- Keeps rain out of a radar case between tub and lid.
- Tub's rim: 290 × 198 outside, corners cut by 11 mm, wall 2.5 thick, flat on top.
- Lid's groove: 3.7 wide, over that rim. Its outer wall is 0.6 outside the rim's outer edge.
- With the case shut, hard stops leave 2 mm between the rim and the groove's floor.
- Only six small tapping screws in plastic close the case, up to 158 mm apart, so the seal must press gently.
- Opened now and then for service. -10 to +40 °C.
- 200 a year.

With few screws in plastic, a solid rubber ring of this length would bow the lid between them. Closed-cell foam seals at a low pressure and takes up small waves in both mouldings. Open cells would soak up water.

The foam is 3 mm thick and is pressed to 2 mm, a third of its height. It is also 3 mm wide. That covers the 2.5 mm rim with 0.25 mm over on each side, and leaves 0.35 mm to each wall of the groove, so it drops in without stretching.

It follows the rim in one closed loop, cut corners included. Laser cutting from sheet makes that loop without a joint, which would be the first place to leak, and needs no cutting die at 200 a year.

CAD program (CadQuery, mm):

```python
"""Radar gasket."""

import math
import cadquery as cq

CASE_WALL = 2.5
TUB_TOP = (290, 198)
CASE_CUT = 11
GASKET_W = 3
GASKET_T = 3


def case_block(size, grow, height):
    """A rectangular block with cut corners, grown all round."""
    return (
        cq.Workplane("XY")
        .rect(size[0] + 2 * grow, size[1] + 2 * grow)
        .extrude(height)
        .edges("|Z")
        .chamfer(CASE_CUT + grow * (2 - math.sqrt(2)))
        .edges("|Z")
        .fillet(max(5 + grow, 1))
    )


gasket = case_block(TUB_TOP, (GASKET_W - CASE_WALL) / 2, GASKET_T).cut(
    case_block(TUB_TOP, -(GASKET_W + CASE_WALL) / 2, GASKET_T)
)

result = gasket
```
